At the front of a picking head, vine trunks must be led into the middle before they meet the baskets. This part does that on the left, near the ground.

Sizes are x from the front axle, y leftward from the row's middle, z from the ground. It hangs from a level plate whose underside is at z 694, x 853 to 925, y 180 to 470. Nothing else holds it. It must cover the front edge of the head's side sheet at x 895, which runs from y 418 at z 694 to y 292 at z 307. Leave trunks a way at least 85 mm wide from the middle, low down. Stay 200 mm off the soil.

A trunk pushes the hanging head aside with about 500 N and drags rearward with 150 N. Canes, soil, juice. 300 a year.

The brief asks for a smooth deflector, held only at its top edge. One piece of stainless 304 with a single fold does it, 4 mm thick, laser cut and bent, with no paint for the trunks to rub off.

The front facet stands at x 858 and covers the side sheet's edge: y 300 to 450 at the top and 200 to 330 at z 250. The second facet sweeps 57 mm back and inward, to y 195 at the top and 95 at the bottom, so trunks slide along it toward the middle. The fold leans with the side sheet and turns about 29 deg.

The fold also gives the stiffness against bending. The drag bends the top edge with 150 N x 0.44 m = 67 N m. A flat sheet 270 mm wide has a modulus of 720 mm3 and would see 93 MPa, which it stands, but its foot would bend back some 15 mm. Folded 57 mm deep, it has about 7,800 mm3, sees 9 MPa and bends by under 1 mm. With the 500 N side push as well, and the lopsided section counted, bending reaches about 21 MPa.

Twisting sets the thickness. At the lower inner corner, 500 N x 57 mm and 150 N x 105 mm turn the sheet about its fold with 44 N m. An open section 2 mm thick and some 260 mm wide would see about 130 MPa in shear, over its shear yield of about 120 MPa, and turn some 20 deg. At 4 mm it sees 32 MPa and turns under 3 deg.

The foot also stands nearer the middle than the top, so an upright trunk rubs on the cut lower edge and its inner corner, which would score the bark if left sharp. The corner is therefore cut to a 20 mm radius, and the lower and inner edges, round the corner too, are ground to a 2 mm radius on the trunk's side.

The model, in build123d:

```python
"""Left nose. Here y runs rightward from the row's middle, so the part lies at negative y."""

from math import copysign, radians, tan
from build123d import *

X = Vector(1, 0, 0)
ENTRY_ZS = (700, 1894)
ENTRY_FRONT = 858
ENTRY_X = 915


def folded(facets, thick, grow, radius=None):
    """Sheet metal. The facets lie on one face of the sheet, which grows from the first of them along grow.
    Each further facet begins with the two corners of its bend; radius is inside, one for all bends or one for each."""
    facets = [[Vector(p) for p in facet] for facet in facets]
    radii = radius if isinstance(radius, list) else [radius or 1.5 * thick] * len(facets)
    winding = [sum((a.cross(b) for a, b in zip(f, [*f[1:], f[0]])), Vector()).normalized() for f in facets]
    normals, flats, folds = [winding[0] * copysign(1, winding[0].dot(Vector(grow)))], [list(f) for f in facets], []
    for child, inside in zip(range(1, len(facets)), radii):
        parent = next(k for k in range(child) if all(p in facets[k] for p in facets[child][:2]))
        i, j = (facets[parent].index(p) for p in facets[child][:2])
        along = (facets[child][1] - facets[child][0]).normalized()
        back, on = winding[parent].cross(along) * (1 if (j - i) % len(facets[parent]) == 1 else -1), winding[child].cross(along)
        angle, hinge = on.get_angle(-back), on.cross(back).normalized()
        reach = inside + thick if on.dot(normals[parent]) > 0 else -inside
        setback = abs(reach) * tan(radians(angle / 2))
        normals.append(normals[parent].rotate(Axis((0, 0, 0), hinge), angle))
        for k, inward, ends in ((parent, back, (i, j)), (child, on, (0, 1))):
            for end, other in (ends, ends[::-1]):
                side = facets[k][(2 * end - other) % len(facets[k])] - facets[k][end]
                flats[k][end] += side * (setback / side.dot(inward))
        folds.append((parent, child, i, j, along, hinge, angle, reach))
    parts = [Solid.extrude(Face(Wire.make_polygon(flat)), normal * thick) for flat, normal in zip(flats, normals)]
    for parent, child, i, j, along, hinge, angle, reach in folds:
        a, b, rise = flats[parent][i], flats[parent][j], normals[parent] * thick
        a, b = a + along * max((flats[child][0] - a).dot(along), 0), b + along * min((flats[child][1] - b).dot(along), 0)
        parts.append(Solid.revolve(Face(Wire.make_polygon([a, b, b + rise, a + rise])), angle, Axis(a + normals[parent] * reach, hinge)))
    add(parts[0].fuse(*parts[1:], tol=1e-4).clean())


def nearest_edge(part, *place):
    """The edge whose middle lies nearest to a place."""
    return min(part.edges(), key=lambda edge: (edge.center() - Vector(*place)).length)


def make_right_nose():
    """4 mm thick against twisting, and rounded where trunks rub."""
    top, low = ENTRY_ZS[0] - 6.1, 250
    with BuildPart() as part:
        # The facets begin 2 mm lower, so that the foot can be cut level across the bend
        front = [(ENTRY_FRONT, y, z) for y, z in ((300, top), (450, top), (330, low - 2), (200, low - 2))]
        folded([front, [front[0], front[3], (ENTRY_X, 95, low - 2), (ENTRY_X, 195, top)]], 4, X)
        split(bisect_by=Plane.XY.offset(low), keep=Keep.TOP)
        fillet(nearest_edge(part, ENTRY_X, 95, low), 20)
        # From the front facet's lower edge this rounding runs on round the corner and up the inner edge
        fillet(nearest_edge(part, ENTRY_FRONT, 265, low), 2)
    return part.part


piece = make_right_nose()

with BuildPart() as part:
    add(piece)
    mirror(about=Plane.XZ, mode=Mode.REPLACE)

result = part.part
```
